A thumb moves this cap, which sits on the lever of a bought stick module in a remote control. The module's pivot is the origin, z up along the centred lever. The lever is 4 mm across with two flats 3 mm apart, and ends at z 11.5; it tilts 25° each way on two crossed axes. The module's 13 mm square body reaches up to z 4, a potentiometer 9 mm wide stands 2.4 mm out from each of two adjoining sides, up to z 3, and the board lies at z −6.5. The remote's shell has a rounded-square opening 20.6 mm wide, its underside at z 7.8 and its top at z 9.5. The cap has to hide the module through that opening, also with the stick pushed to one side, and must hold without glue or screws. Remotes are built at a rate that takes 400,000 caps a year.

To hide the module as the stick tilts, the cap carries a skirt that is part of a sphere about the pivot, so its gap to the shell doesn't change. Its radius is 12.3 mm, and it reaches 80° from the stem. With the stick at 25° it still covers 55° on the far side, just past the edge of the opening at about 53°. In a corner a gap opens.

The thumb pad is 16 mm across, slightly dished, with 20 radial grooves against slipping. A 6 mm stem joins it to the skirt.

Inside, a hub holds the top 4 mm of the lever. Four crush ribs narrow the hole from 3 mm at its mouth to 2.8 mm at its closed end, against the 3 mm flats, so a push is enough to fix it. A longer hub would hit the module: with the stick in a corner, tilted about 35°, this one clears it by 0.3 mm.

It is injection moulded in ABS. The neck under the pad is an undercut, so two slides form it.

The part in CadQuery (millimetres):

```python
"""Stick cap. The pivot at the origin."""

import math
import cadquery as cq

LEAST_DRAFT = 0.6
DOME_R, DOME_REACH, STEM_D, THUMB_D, THUMB_Z, THUMB_RIBS = 12.3, 80, 6, 16, 22.5, 20
PAD_BOARD_TOP = -2.3
GIMBAL_PIVOT = 6.5
GIMBAL_LEVER = (4, 3, 11.5)
LEVER_FIT = 0.2
CAP_GRIP = 4  # the cap's hub on the lever; it clears the module with the stick in a corner


def slope(degrees):
    return math.tan(math.radians(degrees))


def polar(radius, degrees):
    return radius * math.cos(math.radians(degrees)), radius * math.sin(math.radians(degrees))


def ring_of(points):
    return cq.Wire.makePolygon([cq.Vector(*p) for p in points], close=True)


def peg(d, root, tip, draft=LEAST_DRAFT):
    """A round boss or core pin, d across at its root."""
    length = abs(tip - root)
    return cq.Solid.makeCone(d / 2, d / 2 - length * slope(draft), length, cq.Vector(0, 0, root), cq.Vector(0, 0, math.copysign(1, tip - root)))


def level_arc_middle(start, end):
    """The middle of the arc that leaves start level and runs to end."""
    dx, dy = end[0] - start[0], end[1] - start[1]
    half_chord = math.hypot(dx, dy) / 2
    return start[0] + half_chord, start[1] + half_chord * math.tan(math.atan2(dy, dx) / 2)


PIVOT_Z = PAD_BOARD_TOP + GIMBAL_PIVOT


def lever_tip(grow=0):
    d, flats, tip = GIMBAL_LEVER
    return (
        cq.Workplane("XY", origin=(0, 0, tip - 5))
        .circle((d + grow) / 2)
        .extrude(5)
        .intersect(cq.Workplane("XY").rect(2 * d, flats + grow).extrude(tip))
    )


top, inner, tip = THUMB_Z - PIVOT_Z, DOME_R - 1.2, GIMBAL_LEVER[2]
rim = polar(DOME_R, 90 - DOME_REACH)
neck = (STEM_D / 2, math.sqrt(DOME_R**2 - STEM_D**2 / 4))
hub = (STEM_D / 2 + 0.3, math.sqrt(inner**2 - (STEM_D / 2 + 0.3) ** 2))
lip = (math.sqrt(inner**2 - rim[1] ** 2), rim[1])
dish, crest, edge = (0, top - 0.9), (THUMB_D / 2 - 3, top), (THUMB_D / 2, top - 1.7)

cap = (
    cq.Workplane("XZ")
    .moveTo(0, tip - CAP_GRIP)
    .lineTo(*dish)
    .threePointArc(level_arc_middle(dish, crest), crest)
    .threePointArc(level_arc_middle(crest, edge), edge)
    .lineTo(THUMB_D / 2, top - 2.5)
    .lineTo(STEM_D / 2, top - 3.3)
    .lineTo(*neck)
    .threePointArc(polar(DOME_R, 45), rim)
    .lineTo(*lip)
    .threePointArc(polar(inner, 45), hub)
    .lineTo(STEM_D / 2 + 0.2, tip - CAP_GRIP)
    .close()
    .revolve(360, (0, 0, 0), (0, 1, 0))
)

groove = cq.Solid.makeLoft(
    [
        ring_of([(r, -0.6, z + 0.9), (r, 0, z), (r, 0.6, z + 0.9)])
        for r, z in ((THUMB_D / 2 - 3.4, top - 0.25), (THUMB_D / 2 - 0.7, top - 1.1))
    ],
    True,
)
cap = cap.cut(cq.Workplane("XY").polarArray(0, 0, 360, THUMB_RIBS).eachpoint(lambda loc: groove.moved(loc)))

cap = cap.cut(lever_tip(0.06)).cut(cq.Workplane(obj=peg(2, tip, top - 3)))

# four crush ribs grip the lever's flats
crush_rib = peg(0.8, tip, tip - CAP_GRIP + 0.2, draft=1.5)
cap = cap.union(
    cq.Workplane("XY")
    .rarray(1.4, GIMBAL_LEVER[1] - LEVER_FIT + 0.8, 2, 2)
    .eachpoint(lambda loc: crush_rib.moved(loc))
)

result = cap
```
